A rubber track is tightened by an M12 screw that pushes its front axle forward. Design the anchor that takes the screw's reaction on the outside of the track beam.

Datum: the beam's flat outer face, at axle height. The screw runs parallel to this face, 24 mm out from it and at axle height. It must pass freely and be locked by a nut on each side, 18 mm across flats. The beam is steel and can be welded. Its face is flat from 36 mm below the datum to 28 mm above. Stay within 60 mm of the face, because this is the machine's widest point.

Peak track pull is 1,276 N in each of two runs. Two screws share it, so allow 1,276 N along this one. Expect mud and knocks. Quantity: 1,000 a year.

The screw pushes square against a plate standing out from the beam, so bending at the weld decides the thickness. The moment is 1,276 N × 24 mm = 30.6 N·m. A plate 44 mm high and 6 mm thick has a section modulus of 264 mm³, which gives 116 MPa. At 4 mm the stress would be 261 MPa, above the yield of S235.

The lug is a flat laser-cut blank with no bend. It reaches 46 mm from the beam, so the 13 mm hole has 22 mm from its centre to the top, bottom and outer edges. Both nuts bear fully on the plate. The two outer corners are rounded to 3 mm, since they stand where brush and legs can touch them. The inner edge stays straight for the weld.

The model, in FreeCAD:

```python
"""Tension lug."""

import FreeCAD as App
import Part
from FreeCAD import Vector

PLATE_T = 6
CLEAR = {3: 3.4, 4: 4.5, 5: 5.5, 6: 6.6, 8: 9, 10: 11, 12: 13}  # clearance holes by thread
LUG_SIZE = (46, 44)
TENSION_OFFSET = 24

size = LUG_SIZE
offset = TENSION_OFFSET

reach, height = size
lug = Part.makeBox(reach, height, PLATE_T, Vector(0, -height / 2, -PLATE_T / 2))
corners = [
    e for e in lug.Edges
    if abs(e.CenterOfMass.x - reach) < 1e-6 and abs(e.CenterOfMass.z) < 1e-6
]
lug = lug.makeFillet(3, corners)
lug = lug.cut(Part.makeCylinder(CLEAR[12] / 2, PLATE_T + 2, Vector(offset, 0, -PLATE_T / 2 - 1)))

result = lug
Part.show(result)
```
